Loose motor and encoder wires rise through a fixed steel tube in a painting robot's base and twist by up to 165° each way as the robot turns. This part keeps them off the tube's bore and its edges; two are used in each robot, one entered from each end, so 600 are needed a year. The tube is 167 mm long with a 42 mm bore and a 47.9 mm outside, the wires need at least 33 mm clear, and the tube is pushed through a 48 mm hole with its liners already in place.

Wires that rub at every turn need a smooth, slippery wall and no edge to cross. Acetal gives that, and it turns cleanly from tube stock.

Each liner reaches 83 mm into the tube, so two of them cover all but 1 mm of its 167 mm. The bore is 37 mm, and the mouth flares to 43 mm over the last 6 mm, where the wires bend most. The inner end is chamfered too, so the gap in the middle has no sharp lip.

Only the 25 mm next to the head grips. It is 42.09 mm across, 0.09 mm over the tube's bore. The rest is 41.8 mm and slides in freely, so the liner starts straight and needs little force. The 46 mm head stops it against the tube's end, and still passes the 48 mm hole.

The model, in FreeCAD:

```python
"""Tube liner."""

import FreeCAD as App
import Part
from FreeCAD import Vector

J1_TUBE_BORE = 42


def turned(profile):
    """Revolves a half section (radius, z) about the Z axis."""
    points = [Vector(r, 0, z) for r, z in profile]
    face = Part.Face(Part.makePolygon(points + points[:1]))
    return face.revolve(Vector(0, 0, 0), Vector(0, 0, 1), 360)


LINER_R, LINER_L = J1_TUBE_BORE / 2, 83  # one from each end of the tube
outside = [(LINER_R - 0.6, -LINER_L), (LINER_R - 0.1, 0.5 - LINER_L), (LINER_R - 0.1, -27), (LINER_R + 0.045, -25), (LINER_R + 0.045, 0), (LINER_R + 2, 0), (LINER_R + 2, 6)]
bore = [(LINER_R - 2, -LINER_L), (LINER_R - 2.5, 1.5 - LINER_L), (LINER_R - 2.5, 0), (LINER_R - 1.5, 4), (LINER_R + 0.5, 6)]

result = turned(outside + bore[::-1])
Part.show(result)
```
